- A bright bumper for a painted steel box corner that faces the crop on a field machine.
- Datum: the corner's vertical edge, at the box's underside. The two walls meet at 90 degrees.
- On the rear wall a mounting foot starts 7 mm from the corner and rises 22 mm. The side wall is free.
- It covers a stretch of the corner between 10 and 40 mm up, and stands out at most 5 mm toward the crop.
- Leaves and stems brush along it; sun, rain and light knocks. No load otherwise.
- No holes may be made in the box, which is sealed.
- Left and right boxes are mirrored; one part should fit both.
- 100 a year.

A hundred small plastic angles a year don't pay for a mould, so it is printed. ASA stands up to sunlight and comes in yellow, which saves painting.

The foot decides the shape. On the rear wall only 7 mm are free, so that leg is 6 mm long. The leg on the side wall is 24 mm long and gives most of the area for glue, which is how it holds without a hole. Both legs are 3 mm thick, inside the 5 mm allowed.

The outer corner has a 3 mm radius and the ends 1 mm, so stems slide over it. It is 20 mm high and its upper and lower halves mirror each other; turned over, it fits the mirrored box. It prints standing on its edge, so the L lies flat in each layer and needs no support.

The part in build123d (millimetres):

```python
"""Corner guard. Wraps the corner between the box's side and rear walls.

The origin is on the corner's edge at the guard's mid-height, 22 mm above the box's underside.
The side wall runs along +x, the rear wall along -y.
"""

from build123d import *

TAB_T = 3
CORNER_GUARD = (24, 6, 20)


def rounded(*points):
    """A face through corners (x, y) or (x, y, radius)."""
    with BuildSketch(mode=Mode.PRIVATE) as face:
        with BuildLine():
            Polyline(*[p[:2] for p in points], close=True)
        make_face()
        for x, y, radius in (p for p in points if len(p) == 3):
            fillet(face.vertices().sort_by_distance((x, y, 0))[0], radius)
    flat = face.sketch.face()
    return flat if flat.normal_at().Z > 0 else -flat


(long, short, high), t = CORNER_GUARD, TAB_T
with BuildPart() as guard:
    with BuildSketch():
        add(rounded((long, 0), (long, t, 1), (-t, t, t), (-t, -short, 1), (0, -short), (0, 0)))
    extrude(amount=high / 2, both=True)

result = guard.part
```
